Please design the upper half of a small quadcopter's body. Heights are from the floor, +y is the nose.

- Lower half: meets it at 15.2 mm. Body 31.6 mm wide, y -18.9 to 22.6; four diagonal arms 6.2 mm wide, to pods of 11.9 mm diameter 47.4 mm out, whose rims rise to 16 mm with a 3.8 mm gap toward the body. Tongues 2.6 mm wide rise to 18 mm at x ±15.45, y 0.8.
- Motor caps cover the arm ends from 16 mm up.
- Flight board: top at 14.2 mm. Screws of 1.4 mm rise 3.4 mm above it at x ±13.25, y 6 and -9.8.
- Canopy: rim at 19 mm, up to 24.8 mm wide, from y 21.7 out over the tail; catches at x ±11.5, y 1, their tops at 20.15 mm.
- Infrared: receivers look aft at x ±9, height 20.5 mm; an emitter at the nose, height 15.2 mm, needs a 3 mm opening. A tail lamp shines aft on the centreline.
- Arms: light must escape 26 to 33 mm out. Guides hang at 17.45 mm; a 3 mm wide plug passes below.

Each rotor lifts 0.17 N; falls are worse. 30,000 a year.

The shell must be light, take falls and locate a lot of neighbours, so I mould it in PA6 with 0.8 mm walls. It is open under the canopy and draws straight up; only the two receiver openings, 3.3 mm across, need side pins.

Half an arm is a weak channel. Six teeth per arm, 0.8 mm deep, carry shear across the joint, and two lips reach into the lower half to make one tube. The lips stand 3.2 mm apart, so the 3 mm plug still passes.

Four bosses press on the board, with 1.1 mm pilots for the screws, and a web ties each to the side wall. The canopy opening and the tail lamp's window cut the rear body in two, so a cross rib 0.8 mm thick at y -10.4 ties the sides below the canopy's rim.

Light leaves each arm through four 1 mm slots on either side of a 1 mm spine, which keeps the roof in one piece. A pad and pin under the roof locate each guide.

The model, in CadQuery:

```python
"""Upper shell."""

import math
import cadquery as cq

ROTOR = 33.5                        # each shaft from the middle, in x and in y
ARM = ROTOR * math.sqrt(2)
ARM_TURNS = (45, 135, 225, 315)     # front right, front left, rear left, rear right
SEAM = 15.2                         # where the shells meet
WALL = 0.8
PLAY = 0.1                          # between mouldings
CHEST = [(0, -10), (8, -8.6), (13.2, -4.6), (15.4, 0.5), (15.8, 6), (15.3, 11), (13.4, 15.8), (9.8, 19.7), (5, 21.9), (0, 22.6)]
HAUNCH = [(0, 1.5), (8, 0.6), (12.8, -1.8), (14.9, -5.8), (15.1, -10), (14.1, -15), (11.6, -19.8), (7, -23.5), (0, -25)]
CHEST_TOP, CHEST_BOTTOM = (7.7, -0.09), (7.6, 0)
HAUNCH_TOP, HAUNCH_BOTTOM = (8, -0.05), (5.6, 0.03)
SHOULDER = 3.6                      # how far the top and bottom round in
CHEST_ROLL, HAUNCH_ROLL = 3, 5.5    # how much further their tops draw back from the waist, which leaves a valley in each shoulder
BEAD_W, BEAD_H, BEAD_Y = 0.7, 0.3, (-17.9, -8.5, -5)      # on each haunch along the canopy: its rear end, where it begins to sink, its front end
TAIL_Y, TAIL_LEAN = -18.9, 2.5      # the rear wall
BLEND, TAIL_R = 2.2, 0.6            # how far a blend reaches to each side of a crease; the rear wall's edge
FRONT_ARM = [(16, 4.2, 4.4, 5.4), (20, 3.9, 4, 5.1), (22.5, 3.4, 3.5, 4.5), (25, 3.2, 3.3, 4.2), (28, 3.1, 3.2, 4.1), (44, 3.1, 3.2, 4.1)]
REAR_ARM = [(16, 5, 6.2, 4.5), (19, 4.5, 4.6, 4.4), (21, 3.8, 3.8, 4.3), (23, 3.4, 3.4, 4.2), (25, 3.2, 3.3, 4.1), (28, 3.1, 3.2, 4.1), (44, 3.1, 3.2, 4.1)]
ARM_FLARE = [(16, 0), (37, 0), (39, 0.05), (41, 0.25), (43, 0.8), (44.6, 1.2)]      # how much each side swells into the pod
SLOT_FIRST, SLOT_PITCH, SLOTS, SLOT_W = 26.5, 2, 4, 1
SLOT_SPINE = 1
SLOT_SILL = 16
TEETH_R, TOOTH_Y, TOOTH = (27, 30, 40.4), 2.5, (1.3, 0.8, 1.1)      # teeth in each arm's seam carry the shear: places; tip, depth and thickness
TOOTH_LEAN = 10
ARM_LIP_R, ARM_LIP_Y = (26.2, 41.2), (1.6, 2.22)        # lips of the upper arm reach into the lower one; a motor's plug passes between them
ARM_TONGUE_R = 4.5                                      # how near the shaft the upper arm ends under the cap
TONGUE_AT, TONGUE_TURN, TONGUE_W, TONGUE_TOP = (15.45, 0.8), -10, 2.6, 18
PORT_X, PORT_Z, PORT_D = 9, 20.5, 3.3       # the two openings in the rear wall
MUZZLE_D = 3                                # infrared emitter's opening in the nose
LIP_X, LIP = 6.35, (0.9, 0.9)               # two ribs reach behind the lower shell's rear wall
LIP_Y = TAIL_Y + WALL + PLAY + LIP[1] / 2
TAIL_WINDOW_W = 7                           # lets the tail lamp shine aft through the rear wall
TIE_Y, TIE_T, TIE_Z = -10.4, 0.8, 17.4      # a cross rib ties the two haunches, under the canopy
LUG_Y, LUG_X, LUG_TURN, LUG_W, LUG_Z = 1, 11.5, -13, 3, 20.2    # catches for the canopy
CANOPY = [(-25.2, 2.2, 25.6, 2, 27.2, 27.9), (-19, 4.3, 24.4, 3.8, 26.1, 27.3), (-13.3, 6.4, 23.8, 5.8, 25.6, 27.2), (-7, 9, 23.3, 8.1, 25.6, 27.7),
          (-0.6, 11.1, 22.9, 9.9, 25.5, 28.1), (5.8, 12.3, 22.4, 10.9, 24.9, 27.9), (12, 12.1, 21.6, 10.6, 23.9, 26.8), (16, 11, 20.9, 9.4, 23, 25.5),
          (18.2, 9.4, 20.5, 8, 22.5, 24.6), (19.8, 7.5, 20.3, 6.3, 22.1, 23.7), (20.9, 5.4, 20.1, 4.5, 21.8, 22.9), (21.4, 3.9, 20, 3.2, 21.6, 22.4), (21.7, 2.5, 20, 2, 21.5, 22)]
CANOPY_LEAN = [(-26, 6.5), (-21, 6.5), (-17, 4), (-8, 1.5), (22, 1.5)]
DECK = 19                                   # the canopy's rim
POD_RIM = 16
FLANGE_R = 5.95
GAP_W = 3.8
BOARD_T = 0.8
BOARD_Z = 13.4
BOARD_TOP = BOARD_Z + BOARD_T
POSTS = [(s * 13.25, y) for y in (6, -9.8) for s in (1, -1)]
GUIDE_Z = (16.4, 17.45)
GUIDE_PIN_R, GUIDE_PIN_D = 34.9, 1
PILOT_D = 1.1
BOSS_R = 1.45
UP = (True, True, False)


def tan(degrees):
    return math.tan(math.radians(degrees))


def between(rows, s):
    """The row at s, on curves that pass through the rows and never overshoot them."""
    k = max(0, min(len(rows) - 2, sum(r[0] <= s for r in rows) - 1))
    a, b = rows[k], rows[k + 1]
    h = b[0] - a[0]
    t = (s - a[0]) / h

    def slope(i, c):
        p, q = ((rows[j + 1][c] - rows[j][c]) / (rows[j + 1][0] - rows[j][0]) for j in (max(i - 1, 0), min(i, len(rows) - 2)))
        return 2 * p * q / (p + q) if p * q > 0 else 0

    return [(1 + 2 * t) * (1 - t) ** 2 * a[c] + t * (1 - t) ** 2 * h * slope(k, c) + t * t * (3 - 2 * t) * b[c] + t * t * (t - 1) * h * slope(k + 1, c) for c in range(1, len(a))]


def on_arms(r, z=0):
    return [cq.Location((0, 0, 0), (0, 0, 1), turn) * cq.Location((r, 0, z)) for turn in ARM_TURNS]


def both_sides(x, y, z, turn=0):
    return [cq.Location((s * x, y, z), (0, 0, 1), turn if s > 0 else 180 - turn) for s in (1, -1)]


def at(places):
    return cq.Workplane("XY").pushPoints(places)


def drafted(points, length, width, z, height, lean=0.6):
    """Blocks that stand on z and widen upward."""
    more = 2 * height * tan(lean)
    return cq.Workplane("XY", origin=(0, 0, z + height)).pushPoints(points).rect(length + more, width + more).extrude(-height, taper=lean)


def on_seam(shape):
    return all(abs(edge.positionAt(0.5).z - SEAM) < 1e-3 for edge in shape.Edges())


def solid(faces):
    sewn = cq.Solid.makeSolid(cq.Shell.makeShell(faces))
    return sewn if sewn.Volume() > 0 else cq.Solid.makeSolid(cq.Shell.makeShell(faces[::-1]))


def dome(plan, rise, roll, side, inset):
    """Half a body above (side 1) or below (-1) the seam, lofted through its contour lines; above, they draw back by roll from the plan's first point."""
    half = [cq.Vector(*p) for p in plan]
    curve = cq.Edge.makeSpline(half + [cq.Vector(-p.x, p.y) for p in half[-2:0:-1]], periodic=True)
    spots = [(curve.positionAt(k / 28), curve.tangentAt(k / 28)) for k in range(28)]
    turn = cq.Vector(0, 0, 1 if plan[0][1] < plan[-1][1] else -1)
    rings = []
    for high, deep in ((0, 0), (0.2, 0.018), (0.4, 0.05), (0.58, 0.115), (0.74, 0.225), (0.87, 0.39), (0.96, 0.66), (1, 1)):
        points = [p + turn.cross(t) * (inset + (SHOULDER - inset) * deep) for p, t in spots]
        points = [p + cq.Vector(0, turn.z * roll * deep * (side > 0) * ((p.y - plan[-1][1]) / (plan[0][1] - plan[-1][1])) ** 2, 0) for p in points]
        points = [cq.Vector(p.x, p.y, SEAM + side * high * (rise[0] + rise[1] * p.y - inset)) for p in points]
        rings.append(cq.Wire.assembleEdges([cq.Edge.makeSpline(points, periodic=True, parameters=list(range(29)))]))
    return cq.Solid.makeLoft(rings)


def arm(rows, side, inset):
    """Half an arm along +x, oval, flaring into the body and, outside only, into the pod."""
    sections = []
    for r in (16, 17.5, 19, 20.5, 22, 23.5, 25, 26.5, 28, 30, 33, 36, 38.5, 41, 42.8, 44.6 - inset):
        half, up, down = (v - inset * math.hypot(1, (w - v) / 0.1) for v, w in zip(between(rows, r), between(rows, r - 0.1)))
        half += 0 if inset else between(ARM_FLARE, r)[0]
        high = up if side > 0 else -down
        points = [cq.Vector(r, half * y, SEAM + high * z)
                  for y, z in ((1, 0), (0.945, 0.37), (0.735, 0.73), (0.38, 0.945), (0, 1), (-0.38, 0.945), (-0.735, 0.73), (-0.945, 0.37), (-1, 0))]
        tangents = [cq.Vector(0, -0.02 * half, way * 0.38 * high) for way in (1, -1)]
        crown = cq.Edge.makeSpline(points, tangents=tangents, parameters=list(range(9)), scale=False)
        sections.append(cq.Wire.assembleEdges([crown, cq.Edge.makeLine(points[-1], points[0])]))
    return solid([cq.Face.makeFromWires(face.outerWire()) if on_seam(face) else face for face in cq.Solid.makeLoft(sections).Faces()])


def gap(face, point):
    return face.distance(cq.Vertex.makeVertex(*point.toTuple()))


def nearest(face, point, step=1e-4):
    """The spot on the face nearest to the point, found down the slope of the distance."""
    steps = [cq.Vector(step, 0, 0), cq.Vector(0, step, 0), cq.Vector(0, 0, step)]
    slope = cq.Vector(*[(gap(face, point + s) - gap(face, point - s)) / (2 * step) for s in steps])
    return point - slope * gap(face, point)


def blend(crease, faces, flats):
    """The round that fills a crease between two curved faces; it runs out toward the flat ones, and its edges sink into the skin."""
    sections = []
    for k in range(17):
        middle = crease.positionAt(k / 16)
        level = abs(middle.z - SEAM) < 1e-3
        along = cq.Vector(0, 0, 1) if level else crease.tangentAt(k / 16)
        normals = [face.normalAt(middle).normalized() for face in faces]
        reach = min(BLEND, 0.2 + 0.5 * min(gap(flat, middle) for flat in flats))
        ends = []
        for face, own, other in zip(faces, normals, normals[::-1]):
            way = along.cross(own).normalized()
            spot = nearest(face, middle + way * math.copysign(reach, way.dot(other)))
            ends.append(spot - face.normalAt(spot).normalized() * 0.06)
        corners = (ends[0], middle, ends[1], middle - (normals[0] + normals[1]) * (0.4 * reach))
        a, m, b, root = (cq.Vector(p.x, p.y, SEAM) if level else p for p in corners)
        sections.append(cq.Wire.assembleEdges([cq.Edge.makeBezier([a, m, b]), cq.Edge.makeLine(b, root), cq.Edge.makeLine(root, a)]))
    sides = cq.Solid.makeLoft(sections).Faces()[:3]
    caps = [cq.Face.makeFromWires(end) if on_seam(end) else cq.Face.makeNSidedSurface(end.Edges(), []) for end in (sections[0], sections[-1])]
    return solid(sides + caps)


def hull(side, inset=0):
    """Chest, haunches and the four arms, above or below the seam, blended into each other; with inset, the room inside."""
    rear_wall = cq.Plane(origin=(0, TAIL_Y + inset, SEAM), xDir=(1, 0, 0), normal=(0, 1, -side * tan(TAIL_LEAN)))
    body = (
        cq.Workplane(obj=dome(HAUNCH, HAUNCH_TOP if side > 0 else HAUNCH_BOTTOM, HAUNCH_ROLL, side, inset))
        .intersect(cq.Workplane(rear_wall).box(80, 80, 80, centered=UP))
    )
    flats = [face for face in body.faces("%PLANE").vals() if not on_seam(face)]
    if not inset:
        body = body.newObject([edge for edge in body.faces("<Y").edges().vals() if not on_seam(edge)]).fillet(TAIL_R)
    body = body.union(dome(CHEST, CHEST_TOP if side > 0 else CHEST_BOTTOM, CHEST_ROLL, side, inset))
    arms = [arm(FRONT_ARM if turn < 180 else REAR_ARM, side, inset).moved(cq.Location((0, 0, 0), (0, 0, 1), turn)) for turn in ARM_TURNS]
    body = body.union(cq.Workplane("XY").newObject(arms))
    if not inset:
        skins = [face for face in body.faces("%BSPLINE").vals() if face.Area() > 40]
        creases = [(edge, (a, b)) for k, a in enumerate(skins) for b in skins[k + 1:] for edge in a.Edges()
                   if edge.Length() > 2 * BLEND and any(edge.isSame(other) for other in b.Edges())]
        body = body.union(cq.Workplane("XY").newObject([blend(edge, faces, flats) for edge, faces in creases]))
    return body


def hollowed(body, room):
    """The body as a shell round the room; both stand open on the seam."""
    outside, inside = body.faces().vals(), room.faces().vals()
    mouths = [face for face in inside if on_seam(face)]
    rim = [part for face in outside if on_seam(face) for part in face.cut(*mouths).Faces()]
    return solid([face for face in outside + inside if not on_seam(face)] + rim)


def canopy_rows(inset):
    nose, rows = CANOPY[-1][0], []
    for y in (-26, -24, -22, -19.5, -17, -14, -11, -8, -5, -2, 1, 4, 7, 9.5, 12, 14, 15.8, 17.3, 18.5, 19.5, 20.3, 20.9, 21.4, nose):
        here = between(CANOPY, y)
        flare = (here[0] - between(CANOPY, y - 0.05)[0]) / 0.05
        side = inset / math.hypot(1, flare)
        spot = y + side * flare if y < nose else y - inset
        _, belt, _, _, ridge = between(CANOPY, spot)
        drop = inset * math.hypot(1, (ridge - between(CANOPY, spot - 0.05)[4]) / 0.05)
        rows.append((spot, here[0] - side, belt - 0.55 * drop, between(CANOPY_LEAN, y)[0]))
    return rows


def canopy_opening(wider=0):
    """The canopy's plan with its play, from the deck up."""
    right = [(half + wider + (belt - DECK) * tan(lean), y) for y, half, belt, lean in canopy_rows(-1.2 * PLAY)]
    left = [(-x, y) for x, y in reversed(right)]
    return cq.Workplane("XY", origin=(0, 0, DECK)).spline(right).lineTo(*left[0]).spline(left).close().extrude(10)


def haunch_beads():
    """The bead that runs along the canopy on top of each haunch, and sinks toward the waist."""
    top = lambda y: SEAM + HAUNCH_TOP[0] + HAUNCH_TOP[1] * y
    rear, crest, front = BEAD_Y
    return (
        cq.Workplane("YZ")
        .polyline([(rear, DECK + 1), (front, DECK + 1), (front, top(front) - 3 * BEAD_H), (crest, top(crest) + BEAD_H), (rear + 0.3, top(rear + 0.3) + BEAD_H), (rear, top(rear) - BEAD_H)])
        .close()
        .extrude(15, both=True)
        .intersect(canopy_opening(BEAD_W))
    )


def arm_slots():
    """The light slots on both shoulders of each upper arm."""
    places = [place * cq.Location((0, s * (SLOT_SPINE + 4) / 2, 0))
              for k in range(SLOTS) for place in on_arms(SLOT_FIRST + SLOT_PITCH * k, SLOT_SILL) for s in (1, -1)]
    return at(places).slot2D(4, SLOT_W, 90).extrude(4)


def tooth_places():
    return [place * cq.Location((0, s * (TOOTH_Y + between(ARM_FLARE, r)[0]), 0)) for r in TEETH_R for place in on_arms(r, SEAM) for s in (1, -1)]


def muzzle():
    return cq.Workplane("XZ", origin=(0, CHEST[-1][1] - 2, SEAM)).circle(MUZZLE_D / 2).extrude(-4)


def ports(length=4):
    """The two round openings in the rear wall, from inside out."""
    return cq.Workplane("XZ", origin=(0, TAIL_Y + 2.2, PORT_Z)).pushPoints([(PORT_X, 0), (-PORT_X, 0)]).circle(PORT_D / 2).extrude(length)


def tail_window():
    return drafted([(0, TAIL_Y + WALL / 2)], TAIL_WINDOW_W, 1.6, SEAM, 5, lean=5)


def make_upper_shell():
    """Shoulders, haunches and upper arms, open under the canopy."""
    arm_end = FLANGE_R + PLAY
    posts = cq.Workplane("XY", origin=(0, 0, BOARD_TOP)).pushPoints(POSTS)
    boss = cq.Solid.makeCone(BOSS_R, BOSS_R + 0.1, 10)
    arm_lips = [place * cq.Location((0, s * (ARM_LIP_Y[0] + 1), 0)) for place in on_arms(sum(ARM_LIP_R) / 2, SEAM - 1) for s in (1, -1)]
    room = (
        hull(1, WALL)
        .cut(at(on_arms(ARM, SEAM - 1)).cylinder(6, arm_end + WALL, centered=UP))
        .cut(posts.eachpoint(lambda loc: boss.moved(loc), True))
        # a web ties each boss to the side wall
        .cut(drafted([(x + math.copysign(2, x), y) for x, y in POSTS], 4, 1.9, BOARD_TOP, 10))
        .cut(drafted([(s * LIP_X, LIP_Y - WALL / 2) for s in (1, -1)], LIP[0], LIP[1] + WALL, BOARD_TOP, 10))
        .cut(at(both_sides(LUG_X + 0.4, LUG_Y, LUG_Z, LUG_TURN)).box(1.4, LUG_W, 4, centered=UP))
        .cut(drafted([(0, TIE_Y)], 2 * POSTS[0][0], TIE_T, TIE_Z, 8))
        .cut(at(arm_lips).box(ARM_LIP_R[1] - ARM_LIP_R[0], 2, 5, centered=UP))
        # seats of the light guides
        .cut(at(on_arms(GUIDE_PIN_R, GUIDE_Z[1])).box(3, 2.6, 1, centered=UP))
    )
    body = (
        hull(1)
        .union(haunch_beads())
        .cut(at(on_arms(ARM, SEAM - 1)).cylinder(6, arm_end, centered=UP))
    )
    shell = (
        cq.Workplane(obj=hollowed(body, room))
        .union(posts.cylinder(SEAM - BOARD_TOP, BOSS_R - 0.1, centered=UP))
        .union(at(both_sides(LIP_X, LIP_Y, BOARD_TOP)).box(*LIP, SEAM - BOARD_TOP, centered=UP))
        # the tongue of each arm lies under the motor cap
        .union(at(on_arms(ARM - ARM_TONGUE_R - 1, SEAM)).box(2, GAP_W - 2 * PLAY, POD_RIM - SEAM - 0.05, centered=UP))
    )
    # lips and teeth lock each arm's halves into one tube
    (inner, outer), (tip, deep, thick) = ARM_LIP_Y, TOOTH
    lips = (
        cq.Workplane("YZ")
        .polyline([(inner, 0), (inner, -deep), (outer - 0.15, -deep), (outer, -0.3), (outer, 0)])
        .close()
        .extrude(ARM_LIP_R[1] - ARM_LIP_R[0])
        .mirror("XZ", union=True)
        .val()
    )
    tooth = (
        cq.Workplane("XZ")
        .polyline([(-tip / 2, -deep), (tip / 2, -deep), (tip / 2 + deep * tan(TOOTH_LEAN), 0), (-tip / 2 - deep * tan(TOOTH_LEAN), 0)])
        .close()
        .extrude(thick / 2, both=True)
        .val()
    )
    pin = cq.Solid.makeCone(GUIDE_PIN_D / 2 - 0.05, GUIDE_PIN_D / 2, 0.9, cq.Vector(0, 0, -0.9))
    shell = (
        shell
        .union(at(on_arms(ARM_LIP_R[0], SEAM)).eachpoint(lambda loc: lips.moved(loc), True))
        .union(at(tooth_places()).eachpoint(lambda loc: tooth.moved(loc), True))
        .union(at(on_arms(GUIDE_PIN_R, GUIDE_Z[1])).eachpoint(lambda loc: pin.moved(loc), True))
        .cut(canopy_opening())
        .cut(muzzle())
        .cut(ports())
        .cut(tail_window())
        .cut(arm_slots())
        .cut(at(both_sides(*TONGUE_AT, SEAM, TONGUE_TURN)).box(3, TONGUE_W + 2 * PLAY, TONGUE_TOP + PLAY - SEAM, centered=UP))
    )
    for x, y in POSTS:      # the front bosses end at the deck, the rear ones are cored further
        depth = DECK - WALL - BOARD_TOP + (0 if y > 0 else 2.7)
        shell = shell.cut(cq.Workplane("XY", origin=(x, y, BOARD_TOP)).circle(PILOT_D / 2).extrude(depth))
    return shell


result = make_upper_shell()
```
